This is the lower half of a pocket quadcopter's body. With the origin on the ground under its centre and the camera toward −y, it meets the upper half at z 15.2 on a 30.6 mm square, and holds an 18 × 21 × 8.5 mm cell on a 0.5 mm foam pad, a camera housing 8.7 mm wide that drops in at the front with wings 11 mm across behind the wall, and a 28 mm square board, its corners notched 3.8 × 4.8 mm to clear the arms' hubs and caps, with its underside at z 16.7, 1.3 mm locating holes at (−10.5, 5.1) and (10.5, −5.1), and 1.4 mm screws rising at (±12.1, ±7.1). Four arms swing on upright axes at (±15.9, ±15.9), their hubs' undersides at z 13.1 with 4.35 mm bores, two 0.5 mm leads coming down each axis, and the upper half's 9.8 mm caps reaching down round them; a finger may lift an arm with 10 N, 14.8 mm from its axis, and 200,000 shells are needed a year. The arms fold 116° anticlockwise from the diagonals, against the walls. The board carries a USB socket 7.5 mm wide under the middle of its +x edge, reaching down to z 14.25, a slide switch whose knob comes out above the rim in the middle of the −x side, and two lamps that shine down at (−12.3, ±2.8).

The cell and the arms set the shape. The belly is a tub about 21 mm wide round the cell, and above it the body widens into a tray for the board. ABS, injection moulded with 1.0 mm walls, suits the volume.

Each fold axis gets a lobe 1.6 mm thick, or 1.0 mm under the leads, with a 4.2 mm post, which leaves 0.15 mm of play in the hub. The post has a 2.2 mm bore and a slit about 1.5 mm wide, so the pair of leads slips in from the side as the arm comes down. A wall 1.1 mm thick stands behind each cap and backs it when an arm is pushed.

Two 1.2 mm pins locate the board. Four wells carry it at z 16.7 and recess the screw heads from below. The camera's slot is open at the rim, so the housing slides in from above and the mould opens straight.

The part in CadQuery (millimetres):

```python
"""Lower shell."""

import math
import cadquery as cq

pivot = 15.9                    # x and y of the four fold axes
fold = 116                      # anticlockwise, from the open arm to the folded one
corners = {"front right": 225, "front left": 315, "rear left": 45, "rear right": 135}
wall = 1.0
play = 0.1
least_draft = 0.5
body_half = 15.3
belly_z = 4.0
shelf_z = 11.4
seam_z = 15.2
front_draft, side_draft = 7, 2
rear_draft = 2
tub_half, tub_round = 10.6, 2.7
facet_x, facet_depth = 9.6, 0.3  # the shallow flat on each wall where its beam folds
nose_half = 4.35
vent_width, vent_length, vent_pitch, vent_rows = 1.6, 3, 3.6, (-6.5, 9.7)
lamp_x, lamp_y, lamp_hole_d = -12.3, 2.8, 1.8  # status lamps that shine down through the shelf
rib, rib_at = 1.0, 7.4  # ribs that locate the upper shell and carry the flight board's ends
bulkhead_y, bulkhead_t = -9.55, 1.05  # front face and root of the wall between camera and cell
board_pins, pin_d, pin_post_d = ((-10.5, 5.1), (10.5, -5.1)), 1.2, 1.8  # locate the flight board
clear_d = 1.5
recess_d = 2.9
boss_x, boss_y, boss_d, well_d = 12.1, 7.1, 3.4, 5.0
shell_screw_z = 14.5
lobe_r, lobe_z = 5.0, 13.0
fence_r, fence_foot_z, fence_z, fence_from, fence_to, fence_round = 6.1, 12.6, 16.1, -150, -47, 0.8
cap_z = 21.2
barrel_r = 3.9
lead_in = 0.3
post_d, post_bore, post_z = 4.2, 2.2, 15.4  # lower journal: a slit hollow post on the lobe
channel_half = 0.7              # way of the leads through the post and under the barrel
beam_z1 = 19.2
beam_root_half = 2.05
beam_flare = 3.5
camera_tilt, lens_y, lens_z = 10, -15.45, 9.7
bezel_depth = 2.1
wing_back_y = -12.6
board_t = 0.8
board_z = 16.7
board_top = board_z + board_t
knob_size = (1.3, 0.9)
switch_throw = 1.5
charge_size = (7.5, 5.0, 2.45)
corner_places = [
    cq.Location((0, 0, 0), (0, 0, 1), angle) * cq.Location((pivot * math.sqrt(2), 0, 0))
    for angle in corners.values()
]
boss_places = [(sx * boss_x, sy * boss_y) for sx in (-1, 1) for sy in (-1, 1)]
cap_under_z = beam_z1 + play
floor_z = shelf_z + wall
knob_way = knob_size[0] + switch_throw + 4 * play


def lean(height, angle):
    return height * math.tan(math.radians(angle))


def polar(r, angle):
    return r * math.cos(math.radians(angle)), r * math.sin(math.radians(angle))


def placed(body, places):
    """Copies of a body, one at each point or location."""
    return cq.Workplane("XY").pushPoints(places).eachpoint(lambda place: body.val().moved(place))


def turned(profile, start=0, end=360):
    """A body of revolution about Z through (r, z) corners, from one angle to another."""
    return (
        cq.Workplane("XZ")
        .polyline(profile)
        .close()
        .revolve(end - start, (0, 0, 0), (0, 1, 0))
        .rotate((0, 0, 0), (0, 0, 1), start)
    )


def cone(r0, z0, r1, z1):
    return turned([(0, z0), (r0, z0), (r1, z1), (0, z1)])


def block(x0, x1, y0, y1, z0, z1):
    return cq.Workplane("XY").box(x1 - x0, y1 - y0, z1 - z0, centered=False).translate((x0, y0, z0))


def tapered(x0, x1, y0, y1, z0, z1, angle=least_draft):
    """A rib or pocket that has the given outline at z0 and narrows toward z1."""
    return (
        cq.Workplane("XY", origin=((x0 + x1) / 2, (y0 + y1) / 2, z0))
        .rect(abs(x1 - x0), abs(y1 - y0))
        .extrude(z1 - z0, taper=angle)
    )


def hopper(half_x, inset, z0, z1, rounding=0.0):
    """A box with the lower shell's drafts, 2 * half_x wide at the seam."""

    def outline(z):
        x = half_x - inset - lean(seam_z - z, side_draft)
        front, rear = (body_half - inset - lean(seam_z - z, angle) for angle in (front_draft, rear_draft))
        return [(-x, -front), (x, -front), (x, rear), (-x, rear)]

    body = (
        cq.Workplane("XY", origin=(0, 0, z0))
        .polyline(outline(z0))
        .close()
        .workplane(offset=z1 - z0)
        .polyline(outline(z1))
        .close()
        .loft(ruled=True)
    )
    if rounding:
        body = body.edges("not >Z").fillet(rounding)
    return body


def hull(inset, top=seam_z):
    """The lower shell's skin, or with an inset its room: the battery tub and the tray over it."""
    tub = hopper(tub_half, inset, belly_z + inset, top, tub_round - inset)
    return tub.union(hopper(body_half, inset, shelf_z + inset, top))


def scallop(top):
    """Room for a pivot cap."""
    return cone(lobe_r, lobe_z, lobe_r + lean(top - lobe_z, least_draft), top)


def lead_channel():
    """The bore and slit of a lobe's post, which run on as a channel into the body."""
    bore = cone(post_bore / 2, floor_z, post_bore / 2 + play / 2, fence_z)
    return bore.union(tapered(-fence_r - wall, 0, -channel_half - play / 2, channel_half + play / 2, fence_z, floor_z))


def fence():
    """The wall on a lobe that backs the cap's skirt; above the seam it stops short of the upper shell."""
    body = turned([(barrel_r, fence_foot_z), (fence_r - 0.4, fence_foot_z), (fence_r - play / 4, lobe_z), (fence_r, seam_z),
                   (fence_r - play / 4, fence_z), (barrel_r, fence_z)], fence_from, fence_to)
    rim_r = fence_r + play / 4
    plan = (
        cq.Workplane("XY", origin=(0, 0, fence_foot_z))
        .lineTo(*polar(rim_r, fence_from))
        .threePointArc(polar(rim_r, (fence_from + fence_to) / 2), polar(rim_r, fence_to))
        .close()
        .extrude(fence_z - fence_foot_z)
        .edges("|Z and >X")
        .fillet(fence_round)
    )
    upper_shell = block(pivot - body_half - play, pivot, -pivot, pivot, seam_z, fence_z)
    return body.intersect(plan).cut(upper_shell.rotate((0, 0, 0), (0, 0, 1), 135))


def corner_wall():
    """Runs round the skirt inside the body, and ties a lobe to both side walls."""
    return turned([(barrel_r, floor_z - play), (fence_r + play / 2, floor_z - play), (fence_r, seam_z), (barrel_r, seam_z)], 150, 360 + fence_from)


def beam_relief(more=0.0, z0=lobe_z, z1=cap_under_z + play):
    """Where a folded beam lies against the wall; with more, the backing that keeps the wall's thickness there."""
    x0, x1 = lobe_r - 2, lobe_r + 1.5 + 2.5 * more
    half = [beam_root_half + lean(x, beam_flare) + 2 * play + more for x in (x0, x1)]
    return (
        cq.Workplane("XY", origin=(0, 0, z0))
        .polyline([(x0, -half[0]), (x1, -half[1]), (x1, half[1]), (x0, half[0])])
        .close()
        .extrude(z1 - z0)
        .rotate((0, 0, 0), (0, 0, 1), fold)
    )


def facet():
    """The shallow flat beside the relief; it runs on up into the upper half."""
    face = pivot - body_half + facet_depth
    pocket = tapered(0, pivot - facet_x + play, -1, face + lean(cap_z - lobe_z, least_draft), cap_z, lobe_z)
    return pocket.rotate((0, 0, 0), (0, 0, 1), 135)


def bezel_slot():
    """Room for the bezel's U."""
    half = nose_half + play / 2
    return (
        cq.Workplane("XY", origin=(0, 0, -bezel_depth - play))
        .moveTo(-half, 0)
        .threePointArc((0, -half), (half, 0))
        .lineTo(half, 2 * nose_half)
        .lineTo(-half, 2 * nose_half)
        .close()
        .extrude(1 + bezel_depth + play)
        .rotate((0, 0, 0), (1, 0, 0), 90 + camera_tilt)
        .translate((0, lens_y, lens_z))
    )


def charge_opening():
    half = charge_size[0] / 2 + 2.5 * play
    return block(body_half - 2, body_half + 1, -half, half, board_z - charge_size[2] - 2.5 * play, board_z + 2.5 * play)


def vents():
    """Slots in the belly, in front of the cell's pad and behind it, and the lamps' holes in the shelf."""
    slots = (
        cq.Workplane("XY", origin=(0, 0, belly_z - 1))
        .pushPoints([((i - 1.5) * vent_pitch, y) for y in vent_rows for i in range(4)])
        .slot2D(vent_length, vent_width, 90)
        .extrude(wall + 1.5)
    )
    lamp_hole = cone(lamp_hole_d / 2 + lean(2 * wall, least_draft), shelf_z - wall / 2, lamp_hole_d / 2, floor_z + wall / 2)
    return slots.union(placed(lamp_hole, [(lamp_x, lamp_y), (lamp_x, -lamp_y)]))


def make_lower_shell():
    room = hull(wall, seam_z + 1).cut(placed(beam_relief(wall, shelf_z, seam_z), corner_places))
    shell = hull(0).cut(room)

    # Lobes, each with the fence that locates its cap's skirt, and the post that the arm is put on
    lobe = turned([(0, shelf_z), (lobe_r - 0.5, shelf_z), (lobe_r - 0.2, shelf_z + 0.3), (lobe_r, lobe_z), (0, lobe_z)])
    for body in (lobe, fence(), corner_wall()):
        shell = shell.union(placed(body, corner_places))
    for body in (scallop(fence_z + 1), beam_relief(), facet()):
        shell = shell.cut(placed(body, corner_places))
    r = post_d / 2
    post = turned([(0, floor_z), (r, floor_z), (r, post_z - 2 * lead_in), (r - lead_in, post_z), (0, post_z)])
    shell = shell.union(placed(post, corner_places)).cut(placed(lead_channel(), corner_places))

    # Posts with the pins that locate the flight board
    r, tip_z = pin_d / 2, board_top + 2 * lead_in
    pin = turned([(0, floor_z - play), (pin_post_d / 2, floor_z - play), (pin_post_d / 2 - play / 2, board_z), (r, board_z), (r, board_top), (r - lead_in, tip_z), (0, tip_z)])
    shell = shell.union(placed(pin, board_pins))

    # Screw wells that carry the flight board
    well = turned([(0, floor_z - play), (well_d / 2, floor_z - play), (well_d / 2 - play, seam_z - play), (boss_d / 2, seam_z - play), (boss_d / 2, board_z), (0, board_z)])
    screw_way = turned([(0, shelf_z), (recess_d / 2 + play / 2, shelf_z), (recess_d / 2, shell_screw_z), (clear_d / 2, shell_screw_z), (clear_d / 2, board_z), (0, board_z)])
    shell = shell.union(placed(well, boss_places)).cut(placed(screw_way, boss_places))

    # Bulkhead, guides behind the bezel's wings, ribs under the flight board's ends and the tongue under the switch knob
    inside = body_half - wall - play
    ends = [(side, end) for side in (-1, 1) for end in (-1, 1)]
    ribs = tapered(-tub_half, tub_half, bulkhead_y, bulkhead_y + bulkhead_t, belly_z + wall / 2, floor_z)
    for side in (-1, 1):
        ribs = ribs.union(tapered(side * (nose_half + 1.5 * play), side * (nose_half + 1.5 * wall), wing_back_y, wing_back_y + 1.4 * wall, belly_z, shelf_z))
    for side, end in ends:
        ribs = ribs.union(tapered(side * rib_at, side * (rib_at + rib + 2 * play), end * (inside - rib - play), end * (body_half + 1), belly_z, seam_z))
    shell = shell.union(ribs.intersect(hull(wall / 2)))
    for side, end in ends:
        shell = shell.union(tapered(side * (rib_at + play / 2), side * (rib_at + rib + 1.5 * play), end * (inside - rib), end * inside, seam_z - 1, board_z))
    shell = shell.union(tapered(-body_half + play / 2, -body_half + wall + play, -knob_way / 2, knob_way / 2, seam_z, board_top, 1))
    return shell.cut(bezel_slot()).cut(charge_opening()).cut(vents())


result = make_lower_shell()
```
